On a disk oil skimmer, this channel catches oil from two troughs and drops it into a bucket, at least 50 mm beyond the tank's 40 mm wide rim, even with the tank 3° out of level. Measuring x outward from the rim's inner edge, y from the channel's centre line and z up from the rim, the trough mouths span x = −90 to −38 and −4 to 48 and pour at y = 12, z = 82; the first trough's underside rises at 11° toward +y from z = 79, and a post leans in to y = 44 at z = 71. The channel rests on two edges of a 3 mm steel base, one at y = −3 falling 12° outward from x = 9, z = 25.7 to x = 38, the other at x = 3 rising from y = 8, z = 32 to y = 24, z = 48; a separate plate closes its high end, hands may press 100 N on either end, and 500 a year must withstand oily coolant mist.

The two base edges fit the flanks of a 90° V falling 12°, which still falls 9° on the worst tank. One bend makes that V, with no seam along the bottom to leak.

- **Material:** S235 sheet, 2 mm, welds to the steel base and end plate, and powder coat protects it. Laser and press brake need no special die at 500 a year.
- **Length:** 202 mm starts just behind the first trough's mouth and ends at x = 99, which is 59 mm past the rim.
- **Legs:** 53 mm gives an opening 72 mm across. It reaches about 24 mm behind the falling oil and 48 mm ahead, and stays about 5 mm clear of the trough and 7 mm clear of the post.
- **Bend:** with an inside radius of 2 mm, the flat flank begins 2.8 mm from the centre line, so the base's edge at 3 mm bears on flat metal.
- **Strength:** 100 N on the high end, 100 mm from the base, bends the V with 10,000 / 1,200 = 8 MPa.

The open end's upper corners are rounded to 2 mm for hands at the bucket.

The part in CadQuery (millimetres):

```python
"""Chute, drawn lying on one flank, with its open end toward -Y.

The origin is halfway along the sharp corner of the outer faces. On the tank it sits at x = 0, y = 0, z = 24.5,
with -Y pointing outward and 12 degrees down, and the V opening upward.
"""

import cadquery as cq

CHUTE_T = 2
LIP_R = 2  # corners at the open ends of troughs and chute
CHUTE_LEG = 53
CHUTE_L = 202


def bent_section(leg_x, leg_y, thick, radius):
    """One square bend, about the corner of its outer faces."""
    return (
        cq.Sketch()
        .polygon([(0, 0), (leg_x, 0), (leg_x, thick), (thick, thick), (thick, leg_y), (0, leg_y), (0, 0)])
        .vertices(cq.selectors.NearestToPointSelector((thick, thick, 0)))
        .fillet(radius)
        .reset()
        .vertices(cq.selectors.NearestToPointSelector((0, 0, 0)))
        .fillet(radius + thick)
        .reset()
    )


leg = CHUTE_LEG
length = CHUTE_L
thick = CHUTE_T
radius = CHUTE_T

vee = (
    cq.Workplane("XZ")
    .placeSketch(bent_section(leg, leg, thick, radius))
    .extrude(length / 2, both=True)
)
mouth = vee.faces("<Y")
vee = mouth.edges(">X or >Z").fillet(LIP_R)

result = vee
```
